Air at up to 8 bar drives this piston either way through a 32 mm tube at 0.5 m/s. It travels 200 mm between two fixed faces 248 mm apart and should meet them softly if an outside stop is set wrongly. It sits on a rod's 7.97 mm neck, held between 16 mm washers, 1.6 mm thick, by an M8 locking nut with 6.3 kN; the threaded end reaches 39 mm behind the rod's shoulder. No air may pass along the neck, and no metal may rub on the tube. Production is 300 a year.

The piston is turned from 6061-T6, with outside, grooves and bore in one chucking so that they run true.

Two 24 mm grooves hold opposed lip seals, one for each direction. Between them a guide ring carries the side load, and the 31.5 mm body keeps 0.25 mm from the tube.

Of the 48 mm left by the travel, the piston takes 42 mm. Rubber bumpers snap into an undercut in each face and stand 2 mm out, so 1 mm stays free at each end.

The nut sits in a 20 mm room 16 mm deep, and the rod's end stays inside the rear face. The wall between this room and the rear seal groove is 2 mm.

At the front an open recess, 10.4 mm across and 2 mm deep, takes an O-ring on the neck. The washer covers it, so the ring can be placed in plain sight.

The model, in FreeCAD:

```python
"""Piston. z = 0 is the rear face."""

import FreeCAD as App
import Part
from FreeCAD import Vector

BORE = 32
EDGE, BREAK = 0.5, 0.3
PISTON_D, PISTON_L, PISTON_BORE = 31.5, 42, 8
CUP_GROOVE_D = 24
CUP_GROOVE_W = 6
CUP_GROOVE_AT = 6
GUIDE_GROOVE_D, GUIDE_GROOVE_W = 29, 8.2
NUT_ROOM_D = 20
NUT_ROOM_DEPTH = 16
BUMPER_D = 28
BUMPER_SUNK = 2
UNDERCUT_D, UNDERCUT_W = 29.2, 1.1  # catches the bumper's bead
NECK_RING_D, NECK_RING_DEPTH, NECK_RING_LEAD = 10.4, 2, 0.4  # open recess for an O-ring 8 x 1.5, which a washer covers


def revolved(steps):
    """The solid revolved about z from a section through (diameter, z) corners."""
    points = [Vector(d / 2, 0, z) for d, z in steps]
    section = Part.Face(Part.makePolygon(points + points[:1]))
    return section.revolve(Vector(0, 0, 0), Vector(0, 0, 1), 360)


def mouth(d, lead=BREAK, depth=0):
    """The chamfered start of a hole, as (diameter, depth) steps."""
    return [(d + 2 * lead, depth), (d, depth + lead)]


def hole(place, steps):
    """A stepped hole to cut, given as (diameter, depth) corners, below the place."""
    corners = [(0, steps[0][1]), *steps, (0, steps[-1][1])]
    return revolved([(d, -depth) for d, depth in corners]).transformed(place.toMatrix())


PISTON_GROOVES = [(CUP_GROOVE_D, CUP_GROOVE_AT, CUP_GROOVE_W),
                  (GUIDE_GROOVE_D, (PISTON_L - GUIDE_GROOVE_W) / 2, GUIDE_GROOVE_W),
                  (CUP_GROOVE_D, PISTON_L - CUP_GROOVE_AT - CUP_GROOVE_W, CUP_GROOVE_W)]

piston = Part.makeCylinder(PISTON_D / 2, PISTON_L)
piston = piston.makeChamfer(EDGE, [e for e in piston.Edges if isinstance(e.Curve, Part.Circle)])
for d, start, width in PISTON_GROOVES:
    piston = piston.cut(revolved([(d, start), (BORE, start), (BORE, start + width), (d, start + width)]))
lip = BUMPER_SUNK - UNDERCUT_W
recess = [*mouth(BUMPER_D), (BUMPER_D, lip), (UNDERCUT_D, lip), (UNDERCUT_D, BUMPER_SUNK)]
ring_floor = BUMPER_SUNK + NECK_RING_DEPTH
front = App.Placement(Vector(0, 0, PISTON_L), App.Rotation())
rear = App.Placement(Vector(0, 0, 0), App.Rotation(Vector(1, 0, 0), 180))
piston = piston.cut(hole(front, [*recess, *mouth(NECK_RING_D, NECK_RING_LEAD, BUMPER_SUNK), (NECK_RING_D, ring_floor), (PISTON_BORE, ring_floor), (PISTON_BORE, PISTON_L)]))
piston = piston.cut(hole(rear, [*recess, *mouth(NUT_ROOM_D, BREAK, BUMPER_SUNK), (NUT_ROOM_D, NUT_ROOM_DEPTH)]))

result = piston
Part.show(result)
```
